A robot hand needs the last joint of its thumb, 200 a year. It presses cups and bottles against the fingers with up to 5 N at its end.

Datum: the knuckle's axis, at the middle of the thumb.
- The thumb ends in a fork with a gap of 8.4 mm, rounded to 6.5 mm about the axis. A 2.5 mm pin runs across it, fixed in the fork.
- A flat steel link, 1.9 mm thick, lies in the middle plane. It drives you by a 2 mm pin, 10.5 mm from the axis toward the gripping side and 3.4 mm toward the tip. That pin is fixed in your piece, and the link turns on it.
- As the thumb closes, the link bends the joint toward the gripping side, from straight to 41°. Beside the fork the thumb's own skin slopes back on that side and leaves 24° of this free, seen from the axis; your piece must leave the rest.

The tip should end about 35 mm from the axis and look like a fingertip. Indoors, with some wet cups.

With 5 N at 33 mm and the link's pin 11 mm from the knuckle, the link carries 5 × 33 / 11 = 15 N. PA12 bears that easily, and printing forms pad, tongues and slot in one piece, without a mould.

Behind the fingertip two tongues reach into the fork. They are 7.8 mm wide together, which leaves 0.3 mm at each side. A slot of 2.5 mm between them takes the link, so its force stays in the middle plane and does not twist the joint.

The holes follow what must turn. At the knuckle it is 2.7 mm, free on the 2.5 mm pin. At the link's pin it is 1.95 mm, so a 2 mm pin holds by its press fit.

A hollow of 6.9 mm radius clears the fork's round end, and the skin behind it is cut away for the bend. The tip tapers from 17 to 11 mm wide, with a 4 mm radius at its end.

CAD program (CadQuery, mm):

```python
"""Thumb tip. About the knuckle. The link lies between its two tongues."""

import math
import cadquery as cq


def polar(r, angle, centre=(0, 0)):
    return (centre[0] + r * math.cos(math.radians(angle)), centre[1] + r * math.sin(math.radians(angle)))


def belt(*wheels):
    """The outline round circles (u, v, r), anticlockwise; a radius of zero is a corner."""
    normals = []
    for a, b in zip(wheels, wheels[1:] + wheels[:1]):
        normals.append(math.degrees(math.atan2(b[1] - a[1], b[0] - a[0]) - math.acos((a[2] - b[2]) / math.dist(a[:2], b[:2]))))
    sketch = cq.Workplane("XZ")
    for k, (u, v, r) in enumerate(wheels):
        start, turn = normals[k - 1], (normals[k] - normals[k - 1]) % 360
        first = polar(r, start, (u, v))
        sketch = sketch.lineTo(*first) if k else sketch.moveTo(*first)
        if r:
            sketch = sketch.threePointArc(polar(r, start + turn / 2, (u, v)), polar(r, start + turn, (u, v)))
    return sketch.close()


def section(z, x0, x1, y0, y1, n):
    """The outline across Z at z: x0 to x1 and y0 to y1 wide. n: 2 an ellipse, 3 full, 6 nearly square."""
    x, half, edges = (x0 + x1) / 2, (x1 - x0) / 2, []
    for high in (y1, y0):
        fine = []
        for k in range(401):
            t = k * math.pi / 400
            rise = math.sin(t) ** (2 / n) if 0 < k < 400 else 0
            fine.append(cq.Vector(x + half * math.copysign(abs(math.cos(t)) ** (2 / n), math.cos(t)), high * rise, z))
        run = [0]
        for a, b in zip(fine, fine[1:]):
            run.append(run[-1] + (b - a).Length)
        points = [fine[0]]
        for k in range(1, 12):
            s = run[-1] * k / 12
            i = max(j for j, length in enumerate(run) if length <= s)
            points.append(fine[i] + (fine[i + 1] - fine[i]) * ((s - run[i]) / (run[i + 1] - run[i])))
        points.append(fine[-1])
        ways = [cq.Vector(0, way * math.copysign(run[-1] / 12, high), 0) for way in (1, -1)]
        edges.append(cq.Edge.makeSpline(points, tangents=ways, parameters=list(range(13)), scale=False))
    return cq.Wire.assembleEdges(edges)


def even(rows, count=14):
    """Rows at even steps, on curves that pass through the given ones and never overshoot them: a loft through uneven sections bulges."""
    steps = [math.hypot(b[0] - a[0], max(abs(v - u) for u, v in zip(a[1:5], b[1:5]))) for a, b in zip(rows, rows[1:])]
    rates = [[(v - u) / h for u, v in zip(a, b)] for a, b, h in zip(rows, rows[1:], steps)]
    slopes = [rates[0], *([2 * p * q / (p + q) if p * q > 0 else 0 for p, q in zip(a, b)] for a, b in zip(rates, rates[1:])), rates[-1]]
    out = []
    for i in range(count):
        s, k = i * sum(steps) / (count - 1), 0
        while k < len(steps) - 1 and s > steps[k]:
            s, k = s - steps[k], k + 1
        t, h = s / steps[k], steps[k]
        out.append([(1 + 2 * t) * (1 - t) ** 2 * a + t * (1 - t) ** 2 * h * p + t * t * (3 - 2 * t) * b + t * t * (t - 1) * h * q for a, b, p, q in zip(rows[k], rows[k + 1], slopes[k], slopes[k + 1])])
    return out


FORK_HALF = 4.2
# rows: z, x0, x1, y0, y1, fullness
THUMB_TIP = ((-33, -10.5, 0.5, -5.5, 5.5, 2.2), (-17, -13.5, 4.5, -8, 8, 2.5), (-3, -14, 6.5, -8.5, 8.5, 2.6))  # about its knuckle
KNUCKLE_R = 6.5
THUMB_LEVER = polar(11, 198)
THUMB_SLOT = 1.25
FAR = 20

body = cq.Solid.makeLoft([section(*row) for row in even(THUMB_TIP)])
tip = cq.Workplane(obj=body).faces("<Z").edges().fillet(4)

# room for the knuckle
tip = tip.cut(cq.Workplane("XZ").circle(KNUCKLE_R + 0.4).extrude(FAR, both=True))
tip = tip.cut(
    cq.Workplane("XZ")
    .polyline([(0, 0), (-20, -11), (-20, 5), (20, 5), (20, -6), (0, -6)])
    .close()
    .extrude(FAR, both=True)
)

# tongues, with the slot for the link
tip = tip.union(belt((0, 0, 5), (*THUMB_LEVER, 2.8), (-11, -11, 0), (2, -11, 0)).extrude(FORK_HALF - 0.3, both=True))
tip = tip.cut(cq.Workplane("XZ").moveTo(-11.4, 1.25).rect(17.2, 17.5).extrude(THUMB_SLOT, both=True))

# pin holes
tip = tip.cut(cq.Workplane("XZ").circle(2.7 / 2).extrude(FAR, both=True))
tip = tip.cut(cq.Workplane("XZ").moveTo(*THUMB_LEVER).circle(1.95 / 2).extrude(FAR, both=True))

result = tip
```
